- Forms the back, operator's face and top of a control cabinet on a machine in powder dust. The cabinet stands on a base 510 mm high.
- Datum: the cabinet floor's underside, at the foot of its front wall.
- It joins two side walls 297 mm apart, the front wall's top edge at 834.5 mm up, and the floor's rear edge at 358.5 mm back. These seams must be dust-tight.
- A standing operator uses a touch panel (frame 146 × 110 mm, cut-out 120 × 94 mm, held from behind by four M4 screws at 134 × 90 mm centres), a stop button, a main switch and a reset button, each for a 22.3 mm hole and 42 mm deep behind.
- Two 22.3 mm plugs face rearward, 610 mm up and ±45 mm from the middle, clear of hoses below.
- A hose shelf hangs on two M6 screws, 90 mm up at ±110 mm; an M6 earth stud points into the cabinet, 60 mm up in the middle.
- Room: 410 mm back, 930 mm up.
- 60 a year.

Back, operator's face and top come from one sheet, so no seam crosses the face where dust and hands land. It is 1.5 mm DC01, laser cut with all its holes, folded twice by 45°, and welded to the walls round its edges.

The back rises 686 mm, then a 45° slope leads to the top at 836 mm. The slope's middle is 1.27 m above the floor and faces a standing operator. It is 212 mm long, which takes the 110 mm panel frame beside the stop button, with the reset 60 mm below it. The main switch stands outermost.

The back lies 360 mm from the front wall and covers the floor's rear edge. It stays upright up to the slope, so the plugs at 610 mm stand well above the shelf and its hoses. Two 8.7 mm holes take pressed-in M6 nuts for the shelf, since 1.5 mm sheet is too thin to tap.

CAD program (CadQuery, mm):

```python
"""Cabinet hood. z is up from the underside of the cabinet's floor; y runs back, with the front wall's outer face at y = 340."""

import math

import cadquery as cq

NX = (-1, 0, 0)
SIDES = (-1, 1)
CLEAR = {3: 3.4, 4: 4.5, 5: 5.5, 6: 6.6, 8: 9, 10: 11, 12: 13.5}
CLINCH = {4: (5.4, 7.9, 2), 6: (8.7, 11, 4)}  # clinch nuts: shank, body, height
CLINCH_HOLE = CLINCH[6][0]


def grid(xs, ys):
    return [(x, y) for x in xs for y in ys]


def both(*values):
    return [side * v for v in values for side in SIDES]


SKIN, SKIN_R = 1.5, 2  # all covers: thickness, inside bend radius
COLUMN_W = 300
INNER_X = COLUMN_W / 2 - SKIN
CABINET_FRONT = 340
CABINET_BACK = 700
CABINET_H = 836
CABINET_SLOPE = 150
KNEE_Z = CABINET_H - CABINET_SLOPE
HOOD_EARTH = (0, 60)
SHELF_SCREWS = grid(both(110), [90])
INLETS = grid(both(45), [610])
SCREEN, SCREEN_X, SCREEN_SCREWS, DESK_BUTTONS, BUTTON_HOLE = (120, 94), 55, grid(both(67), both(45)), [(-55, 0), (-112, 0), (-55, -60)], 22.3  # IEC 60947 22 mm devices


def bends(corners):
    """Selects the edges across the sheet at two (y, z) corners."""
    first, second = [cq.selectors.NearestToPointSelector((0, y, z)) for y, z in corners]
    return first + second


DESK = cq.Plane((0, CABINET_BACK - CABINET_SLOPE / 2, CABINET_H - CABINET_SLOPE / 2), NX, (0, 1, 1))

# the bent sheet: outer and inner corners of its two 45 degree bends
SETBACK = SKIN * math.tan(math.radians(22.5))
outer = [(CABINET_BACK, KNEE_Z), (CABINET_BACK - CABINET_SLOPE, CABINET_H)]
inner = [(CABINET_BACK - SKIN, KNEE_Z - SETBACK), (CABINET_BACK - CABINET_SLOPE - SETBACK, CABINET_H - SKIN)]

hood = (
    cq.Workplane("YZ")
    .polyline(
        [(CABINET_BACK, 0), *outer, (CABINET_FRONT, CABINET_H)]
        + [(CABINET_FRONT, CABINET_H - SKIN), *inner[::-1], (CABINET_BACK - SKIN, 0)]
    )
    .close()
    .extrude(INNER_X, both=True)
    .edges(bends(outer))
    .fillet(SKIN_R + SKIN)
    .edges(bends(inner))
    .fillet(SKIN_R)
)

# back wall
hood = (
    hood.copyWorkplane(cq.Workplane("XZ", origin=(0, CABINET_BACK, 0)))
    .pushPoints(SHELF_SCREWS)
    .circle(CLINCH_HOLE / 2)
    .pushPoints(INLETS)
    .circle(BUTTON_HOLE / 2)
    .pushPoints([HOOD_EARTH])
    .circle(6 / 2)
    .cutBlind(SKIN)
)

# sloping desk
screen = cq.Sketch().rect(*SCREEN).vertices().fillet(1)
hood = (
    hood.copyWorkplane(cq.Workplane(DESK))
    .pushPoints(DESK_BUTTONS)
    .hole(BUTTON_HOLE, 2 * SKIN)
    .pushPoints([(SCREEN_X + x, y) for x, y in SCREEN_SCREWS])
    .hole(CLEAR[4], 2 * SKIN)
    .pushPoints([(SCREEN_X, 0)])
    .placeSketch(screen)
    .cutBlind(-2 * SKIN)
)

result = hood
```
